- The job: cover the back half of a humanoid robot's fixed upper arm, from shoulder to elbow.
- Datum: the robot's upright axis and the floor; "out" is away from the axis.
- The front half meets it on the upright plane through the arm, with a 2 mm trim web between. The other arm mirrors this one.
- Inside runs a 20 mm square bar centred 181 out. Two ribs on it offer M4 threads square to the middle of the cover's back, at heights of about 798 and 986.
- At the shoulder, an oval spacer ends 163.5 out and spans 1,066 to 1,192 up. The cover must end at its outer face.
- The torso's side reaches about 145 out at chest height.
- An elbow seal lies under the cover, its top at 754.
- Indoor use; it carries only its own weight and the odd knock. It must come off for service.
- Three a year.

A smooth half shell with little load suits vacuum-formed ABS, 2.5 mm thick. Turned half round, a right rear shell has the shape of a left front one, so the two mirrored arms need two tools and not four.

The inner edge stays nearly straight, 153 to 157 mm out, so the arm hangs beside the torso without touching it. The outer edge does the shaping: the shell is 48 mm wide at the elbow and about 81 mm near the shoulder, where it is 47 mm deep. Its seam edges have 3° of draft to leave the tool.

After forming, everything inside 164 mm is routed away above a height of 1,060 mm, with a 7 mm corner radius. That leaves 0.5 mm to the spacer's face. Two 4.5 mm holes, drilled square to the surface, meet the ribs' threads, so two screws free the shell for service. It is then painted.

CAD program (build123d, mm):

```python
"""Right arm rear, drawn in the left front shell's place: half a turn about the robot's upright axis brings it to its own."""

import math
from bisect import bisect
from functools import cache
from itertools import accumulate
from build123d import *

CLEAR = {2.5: 2.9, 3: 3.4, 4: 4.5, 5: 5.5, 6: 6.6, 8: 9}  # clearance holes
SEAM = 1  # each half shell stands this far from the middle plane, on the web of the seam trim
SHELL_WALL = 2.5
DRAFT = 3  # at the seams of formed shells
RIM_Z, RIM_R, CREASE_Z = 35, 223, 86
BAND_Z, HEM_Z, HEM_TRIM, BAND_LAP = 690, 769, 4, 24
HIP = (135, 101, 101, 2.8)
BAND_HIP = (138.3, 104.3, 104.3, 2.8)
SKIRT = [(RIM_Z, RIM_R, RIM_R, RIM_R, 2), (CREASE_Z, RIM_R, RIM_R, RIM_R, 2), (102, 217, 217, 217, 2), (150, 187, 187, 187, 2), (200, 158, 158, 158, 2),
         (250, 133, 133, 133, 2), (300, 112, 112, 112, 2), (360, 97, 96, 96, 2), (420, 92, 89, 89, 2.1), (480, 96, 87, 87, 2.2), (530, 106, 89, 89, 2.3),
         (580, 119, 94, 94, 2.5), (630, 130, 99, 99, 2.7), (BAND_Z - 10, 135.5, 101.5, 101.5, 2.8), (BAND_Z + BAND_LAP, 135.5, 101.5, 101.5, 2.8)]
BAND = [(BAND_Z, *BAND_HIP), (748, *BAND_HIP), (758, 137, 103, 103, 2.8), (HEM_Z - HEM_TRIM, *HIP)]
TORSO = [(HEM_Z, *HIP), (790, *HIP), (822, 129, 98, 97, 2.8), (857, 121, 94, 91, 2.8), (897, 115, 92, 87, 2.8), (937, 113, 94, 86, 2.8), (977, 119, 104, 89, 2.8),
         (1017, 131, 119, 94, 2.8), (1055, 143, 130, 98, 2.8), (1083, 146, 132, 100, 2.8), (1112, 143, 127, 100, 2.8), (1150, 138, 112, 97, 2.8), (1175, 133, 97, 92, 2.7),
         (1189, 127, 86, 85, 2.6), (1199, 118, 76, 76, 2.5), (1209, 104, 64, 64, 2.35), (1218, 86, 52, 52, 2.2), (1229, 57, 34, 34, 2.1)]
ARM_ROOT_X, ARMPIT_Z, ARMPIT_R, ELBOW_Z, ELBOW_TRIM = 164, 1060, 7, 754, 5
ARM = [(155, ELBOW_Z, 203, ELBOW_Z, 29, 3, 2.4), (154, 790, 206, 790, 32, 3, 2.4), (153, 895, 221, 895, 39, 3, 2.3), (154, 975, 231, 980, 43, 3, 2.3), (156, 1030, 237, 1050, 46, 2.8, 2.2),
       (157, 1050, 238, 1105, 47, 2.6, 2.2), (157, 1060, 232, 1143, 48, 2.4, 2.2), (156, 1066, 219, 1166, 48, 2.3, 2.2), (155, 1070, 197, 1180, 48, 2.2, 2.2), (152, 1074, 152, 1188, 48, 2.2, 2.2)]
SOLE_Z, WRIST_Y, WRIST_TRIM = 720, -200, 3
ELBOW_TOP = ELBOW_Z - ELBOW_TRIM - SOLE_Z
TIP = (176, -375, 243, -348)
FOREARM = [(161, 28, 201, 28, ELBOW_TOP, 5, 4), (162, -45, 205, -45, ELBOW_TOP, 5, 4), (166, -105, 222, -105, 36, 5, 2.8), (170, -165, 240, -165, 44, 5, 2.3),
           (172, WRIST_Y + WRIST_TRIM / 2, 246, WRIST_Y + WRIST_TRIM / 2, 46, 5, 2.1)]
HAND = [(172, WRIST_Y - WRIST_TRIM / 2, 246, WRIST_Y - WRIST_TRIM / 2, 46, 5, 2.1), (174, -260, 249, -252, 47, 5, 2.1), (175, -320, 247, -303, 45, 5, 2.1), (*TIP, 41, 5, 2.1)]
RIB_LEVELS = (3, 16)


def smooth(rows, count):
    """Rows at even steps, on curves that pass through the given ones and never overshoot them."""
    steps = [max(math.dist(a[:2], b[:2]), math.dist(a[2:4], b[2:4])) for a, b in zip(rows, rows[1:])]
    rates = [[(v - u) / h for u, v in zip(a, b)] for a, b, h in zip(rows, rows[1:], steps)]
    slopes = [rates[0], *([2 * p * q / (p + q) if p * q > 0 else 0 for p, q in zip(a, b)] for a, b in zip(rates, rates[1:])), rates[-1]]
    run, out = [0, *accumulate(steps)], []
    for s in (run[-1] * i / (count - 1) for i in range(count)):
        k = min(bisect(run, s), len(steps)) - 1
        h = steps[k]
        t = (s - run[k]) / h
        out.append([(1 + 2 * t) * (1 - t) ** 2 * a + t * (1 - t) ** 2 * h * p + t * t * (3 - 2 * t) * b + t * t * (t - 1) * h * q
                    for a, b, p, q in zip(rows[k], rows[k + 1], slopes[k], slopes[k + 1])])
    return out


class Skin:
    """The outer face of a half shell: arches that stand on chords in a base plane. A row is (u0, v0, u1, v1, rise, fullness at 0, fullness at 1)."""

    FINE = 480

    def __init__(self, rows, base, levels, spots=21, crown=0.5, draft=DRAFT):
        self.base, self.grid, self.leans = base, [], []
        for u0, v0, u1, v1, rise, *fullness in smooth(rows, levels):
            chord, fine = math.hypot(u1 - u0, v1 - v0), []
            leans = [math.tan(math.radians(draft)) * min((n - 2) / 0.2, 1) for n in fullness]  # a round arch has its own draft
            for turn in (k * math.pi / self.FINE for k in range(self.FINE + 1)):
                c, s = -math.cos(turn), abs(math.sin(turn))
                n, lean, span = (fullness[0], leans[0], crown) if c < 0 else (fullness[1], -leans[1], 1 - crown)
                r = (abs(c) ** n + s ** n) ** (-1 / n)
                f = crown + span * r * c + lean * rise * r * s * (1 - r * s) ** 4 / chord
                fine.append((u0 + (u1 - u0) * f, v0 + (v1 - v0) * f, rise * r * s))
            run = [0, *accumulate(map(math.dist, fine, fine[1:]))]
            cuts = [(min(bisect(run, s), self.FINE) - 1, s) for s in (run[-1] * k / (spots - 1) for k in range(spots))]
            self.grid.append([Vector(fine[i]) + (Vector(fine[i + 1]) - Vector(fine[i])) * ((s - run[i]) / (run[i + 1] - run[i])) for i, s in cuts])
            self.leans.append(leans)

    def curve(self, i, inset=0):
        """The arch of one level, moved in its own plane so that it lies `inset` under the face."""
        row, low, high = self.grid[i], self.grid[max(i - 1, 0)], self.grid[min(i + 1, len(self.grid) - 1)]
        chord, up, points = (row[-1] - row[0]).normalized(), Vector(0, 0, 1), []
        for j, p in enumerate(row):
            along = up if j == 0 else -up if j == len(row) - 1 else (row[j + 1] - row[j - 1]).normalized()
            inward, step = chord * along.Z - up * along.dot(chord), high[j] - low[j]
            points.append(p + inward * inset * math.hypot(1, step.dot(inward) / step.dot(chord.cross(up))))
        ways = [(chord * lean + up * way) * (points[1] - points[0]).length for lean, way in zip(self.leans[i], (1, -1))]
        return Edge.make_spline(points, ways, parameters=list(range(len(points))), scale=False).transform_shape(self.base.reverse_transform)

    def section(self, i, inset=0, wall=None, foot=0):
        """One level as a face: a wall of that thickness, or else all under the arch, down to `foot` below the base."""
        outer, down = self.curve(i, inset), self.base.z_dir * -foot
        if wall:
            inner = self.curve(i, inset + wall)
            return Face(Wire([outer, Edge.make_line(outer @ 1, inner @ 1), inner, Edge.make_line(inner @ 0, outer @ 0)]))
        ends = [outer @ 1, *([outer @ 1 + down, outer @ 0 + down] if foot else []), outer @ 0]
        return Face(Wire([outer, *(Edge.make_line(a, b) for a, b in zip(ends, ends[1:]))]))

    def sections(self, inset=0, wall=None, foot=0):
        return [self.section(i, inset, wall, foot) for i in range(len(self.grid))]

    def edge(self, end):
        """The shell's edge on the base plane, at the chords' first (0) or last (-1) end."""
        return [self.base.from_local_coords(row[end]) for row in self.grid]

    def seat(self, i, rise=None):
        """Where a screw sits square on the face at level i: `rise` above the base near the chord's last end, or else on the crown."""
        low, arch, high = (self.curve(min(max(k, 0), len(self.grid) - 1)) for k in (i - 1, i, i + 1))
        a, b = 0.5, 0.5 if rise is None else 1
        while b - a > 1e-6:
            t = (a + b) / 2
            a, b = (t, b) if self.base.to_local_coords(arch @ t).Z > rise else (a, t)
        normal = (high @ a - low @ a).cross(arch % a)
        return Plane(arch @ a, z_dir=normal * normal.dot(arch @ a - (arch @ 0 + arch @ 1) / 2)).location


FRONT, REAR, SOLE = Plane.XZ.offset(SEAM), Plane((0, SEAM, 0), x_dir=(-1, 0, 0), z_dir=(0, 1, 0)), Plane.XY.offset(SOLE_Z)


def trunk(rows, base, levels, spots=21, draft=DRAFT):
    return Skin([(-w, z, w, z, (front if base is FRONT else rear) - SEAM, n, n) for z, w, front, rear, n in rows], base, levels, spots, draft=draft)


@cache
def skin(name):
    return {"skirt": lambda: trunk(SKIRT, FRONT, 64), "band": lambda: trunk(BAND, FRONT, 12), "chest": lambda: trunk(TORSO, FRONT, 42), "back": lambda: trunk(TORSO, REAR, 42),
            "arm": lambda: Skin(ARM, FRONT, 34, 17, 0.45), "forearm": lambda: Skin(FOREARM, SOLE, 14, 21, 0.35, 0), "hand": lambda: Skin(HAND, SOLE, 8, 21, 0.35, 0)}[name]()


UNDER = (Align.CENTER, Align.CENTER, Align.MAX)


def bore(places, d, depth):
    """Holes that run from each place along its -z."""
    with Locations(*places):
        Cylinder(d / 2, depth, align=UNDER, mode=Mode.SUBTRACT)


def screw_holes(seats):
    bore([p * Pos(0, 0, 2) for p in seats], CLEAR[4], 8)


def arm_root():
    """What is cut from an upper arm's shell where it meets the spacer."""
    with BuildSketch(Plane.XZ) as notch:
        with Locations((ARM_ROOT_X, ARMPIT_Z)):
            RectangleRounded(40, 160, ARMPIT_R, align=(Align.MAX, Align.MIN))
    return notch.sketch


def arm_seats():
    return [skin("arm").seat(level) for level in RIB_LEVELS]


@cache
def make_left_arm_front():
    with BuildPart() as shell:
        loft(skin("arm").sections(wall=SHELL_WALL))
        extrude(arm_root(), 60, both=True, mode=Mode.SUBTRACT)
    return shell.part


@cache
def make_right_arm_rear():
    with BuildPart() as shell:
        add(make_left_arm_front())
        screw_holes(arm_seats())
    return shell.part


result = make_right_arm_rear()
```
